A robot vacuum of 1.4 kg meets chair legs and skirting at 0.17 m/s, and this strip across its front takes the scuffs instead of the housing. Measured from the robot's centre axis and the floor, with the front at −y, the housing's wall has a radius of 149.6 mm at z 46 and is nearly upright from z 24 to 66; it has openings 2.8 wide and 6 high at x ±34.5 and ±99.5, z 46, and just outboard of each a rib whose near face lies at x ±35.7 or ±100.7 and whose rear end lies at y −135.7 or −101.5. The strip goes on from the front without tools and stays on, and 60,000 are needed a year.

The knock is small: ½ × 1.4 × 0.17² = 0.020 J. A moulded ABS strip 2.2 mm thick is enough. It runs from z 26 to 66 at an outer radius of 152, so it touches before the housing does, and it reaches about 143 mm to each side.

Four arms pass the openings and hook behind the ribs. All point straight back, so the band goes on in one push. Each arm is 1.2 mm thick and 10 mm long to its 0.6 mm barb, and bends 0.5 mm to pass the rib. The strain is 1.5 × 1.2 × 0.5/10² = 0.9%, which ABS takes easily.

Both faces lean 0.6° away from mid-height, where the mould parts at the level of the arms. The outer edges are rounded by 1 mm.

CAD program (CadQuery, mm):

```python
"""Front band."""

from math import cos, radians, sqrt, tan
import cadquery as cq

FINE_DRAFT = 0.6  # the band's faces and ends
RADIUS, HEIGHT = 150, 80
BAND_R, BAND_ANGLE, BAND_T = 152, 70, 2.2
BAND_Z, BAND_H = 46, 40
CLIP_XS, CLIP_ARM_L, CLIP_ARM_T, CLIP_ARM_H, CLIP_BARB = (35, 100), 10, 1.2, 5, 0.6


def lean(height, draft=FINE_DRAFT):
    """How far a drafted face leans over a height."""
    return abs(height) * tan(radians(draft))


def clip_root(x):
    """Where a clip of the band leaves its inner face."""
    return -sqrt((BAND_R - BAND_T) ** 2 - x ** 2)


inner, half = BAND_R - BAND_T, BAND_H / 2
slope = lean(half)
profile = (
    cq.Sketch()
    .polygon([
        (inner + slope, BAND_Z - half), (BAND_R - slope, BAND_Z - half), (BAND_R, BAND_Z), (BAND_R - slope, BAND_Z + half),
        (inner + slope, BAND_Z + half), (inner, BAND_Z), (inner + slope, BAND_Z - half),
    ])
    .vertices(">>X[-2]")
    .fillet(1)
)
band = cq.Workplane("XZ").placeSketch(profile).revolve(360, (0, 0, 0), (0, 1, 0))

# Its ends are square to the front
end = -inner * cos(radians(BAND_ANGLE)) - 1
behind = (
    cq.Workplane("YZ")
    .polyline([
        (end, BAND_Z), (end - lean(HEIGHT - BAND_Z), HEIGHT), (2 * RADIUS, HEIGHT),
        (2 * RADIUS, 0), (end - lean(BAND_Z), 0),
    ])
    .close()
    .extrude(1.5 * RADIUS, both=True)
)
band = band.cut(behind)

# Clips
for s in (-1, 1):
    for x in CLIP_XS:
        y, t = clip_root(x), CLIP_ARM_T / 2
        catch = y + CLIP_ARM_L + 0.1
        arm = [(x - t, y - 1.2), (x + t, y - 1.2), (x + t, catch), (x + t + CLIP_BARB, catch), (x + t + CLIP_BARB, catch + 0.5), (x + 0.2, catch + 2.5), (x - t, catch + 2.5)]
        clip = (
            cq.Workplane("XY", origin=(0, 0, BAND_Z - CLIP_ARM_H / 2))
            .polyline([(s * u, v) for u, v in arm])
            .close()
            .extrude(CLIP_ARM_H)
        )
        band = band.union(clip)

result = band
```
